The blades of a spraying drone's propeller fold for transport. Each one swings on a pivot between two aluminium hub plates, and this part carries the blade there.

Requirements:
- The plates stand 12.6 mm apart. Each has a round seat, 10 mm across and 2 mm deep, facing the other.
- An M5 screw runs through both plates on the same axis and must not carry the blade's pull.
- The blade turns on this part with its brass eye, which has a 10 mm bore, is 9 mm long and begins 1 mm from the lower plate.
- At full speed the blade pulls sideways with 3.5 kN.
- Rain, spray and fertiliser reach the joint.
- 1,600 are needed a year.

The pull has to go from the eye into both plates without touching the screw. A sleeve seated at each end does that.

It is 16.6 mm long, the distance from seat floor to seat floor, and 9.95 mm across, so it drops into the 10 mm seats and the eye turns freely on it. The bore is 5.5 mm, which leaves the M5 screw free all round.

Between the seats the sleeve bends like a short beam. With 3.5 kN on the eye the moment is about 8.5 N m. A section modulus of 88 mm³ makes that 97 MPa, which stainless 303 carries. The eye sits nearer the lower plate, whose seat takes about 1,950 N: 1,950 / (1.7 × 9.95) = 115 MPa, acceptable for a hard aluminium alloy.

303 turns quickly from bar, but the sulphur that helps the cutting also lets chlorides pit the steel, and many fertilisers contain them. The sleeve must be made of 316 instead, which turns more slowly and carries the 97 MPa too. Chamfers of 0.3 mm on the outer edges let the sleeve find its seats.

The model, in OpenSCAD:

```openscad
// Blade bush.

$fn = 96;

clear_5 = 5.5;
shim_t = 1;
cushion_fitted = 1.6;
bush_seat_d = 10;
bush_seat = 2;
root_h = 9;
hub_gap = root_h + 2 * shim_t + cushion_fitted;

// seated in both plates, it takes the blade's pull off the screw
bush_d = bush_seat_d - 0.05;
bush_bore = clear_5;
bush_l = hub_gap + 2 * bush_seat;
chamfer = 0.3;

module bush() {
    rotate_extrude()
        polygon([
            [bush_bore / 2, 0],
            [bush_d / 2 - chamfer, 0],
            [bush_d / 2, chamfer],
            [bush_d / 2, bush_l - chamfer],
            [bush_d / 2 - chamfer, bush_l],
            [bush_bore / 2, bush_l]
        ]);
}

bush();
```
